Can you do the lower housing for a small radio receiver in a model glider? The board also carries motion sensors, so it must sit level and not rattle.

The base rests on foam tape on a flat tray with 43 × 55 mm free. Zero is the top of the tape, at the board's centre. The board measures 26 × 38 × 1 mm, and solder pins stick out 0.8 mm below it. A separate lid closes the housing with its underside at z = 9. Four pegs hang 4.8 mm from the lid and press on the board 11.7 mm either side of centre and 17.7 mm fore and aft. All plugs enter through the lid. Loads are only handling and landing knocks. Volume is 20,000 a year.

The lid's pegs end at z = 4.2, so the board's underside has to lie at 3.2. A 1.2 mm floor and four 2 mm posts put it there, with 1.2 mm of air under the solder pins.

The posts stand in the corners, beneath the pegs, so the board is held through its thickness and not bent. They are 2.8 mm across and merge with the walls.

Posts and pegs alone wouldn't keep every board from rattling. They leave exactly 1 mm, with no squeeze, and a 1 mm board varies by about 0.1 mm either way, so a thin one would be loose by 0.1 mm. I therefore bed the board in a dab of neutral-cure silicone on each post, and the lid is pressed on while the dabs are wet. They set to the height that is left and hold the board to the posts. A thick board lifts the lid by 0.1 mm, so the rim is glued with a thickened ABS cement that fills that gap, not with a thin solvent.

The inside is 26.4 × 38.4 mm at the floor, 0.2 mm clear of the board on each side. Walls are 1.2 mm thick and lean out 1° so the part leaves its mould. At the rim the outside reaches about 29.1 × 41.1 mm, well within the tray's space. The base is flat for the tape.

I choose injection-moulded ABS: it insulates, lets the radio signal through, and the lid can be glued to its rim. With no side openings, a plain core and cavity make it.

CAD program (build123d, mm):

```python
"""Receiver case."""

import math
from build123d import *

DRAFT = 1.0
UP_FROM = (Align.CENTER, Align.CENTER, Align.MIN)
RECEIVER_BOARD = (26, 38)
CASE_WALL = 1.2
CASE_HIGH, CASE_LEDGE = 9, 2
CASE_INSIDE = (RECEIVER_BOARD[0] + 0.4, RECEIVER_BOARD[1] + 0.4)
BOARD_CORNERS = [(sx * (RECEIVER_BOARD[0] / 2 - 1.3), sy * (RECEIVER_BOARD[1] / 2 - 1.3)) for sx in (1, -1) for sy in (1, -1)]

wide, long = CASE_INSIDE
with BuildPart() as case:
    with BuildSketch():
        RectangleRounded(wide + 2 * CASE_WALL, long + 2 * CASE_WALL, 1 + CASE_WALL)
    extrude(amount=CASE_HIGH, taper=-DRAFT)
    with BuildSketch(Plane.XY.offset(CASE_WALL)):
        RectangleRounded(wide, long, 1)
    extrude(amount=CASE_HIGH, taper=-DRAFT, mode=Mode.SUBTRACT)
    fillet(case.faces().filter_by(Axis.Z).sort_by(Axis.Z)[1].edges(), 0.5)
    with Locations(*((x + math.copysign(0.4, x), y + math.copysign(0.4, y), CASE_WALL) for x, y in BOARD_CORNERS)):  # the board lies on these, each with a dab of silicone
        Cylinder(1.4, CASE_LEDGE, align=UP_FROM)

result = case.part
```
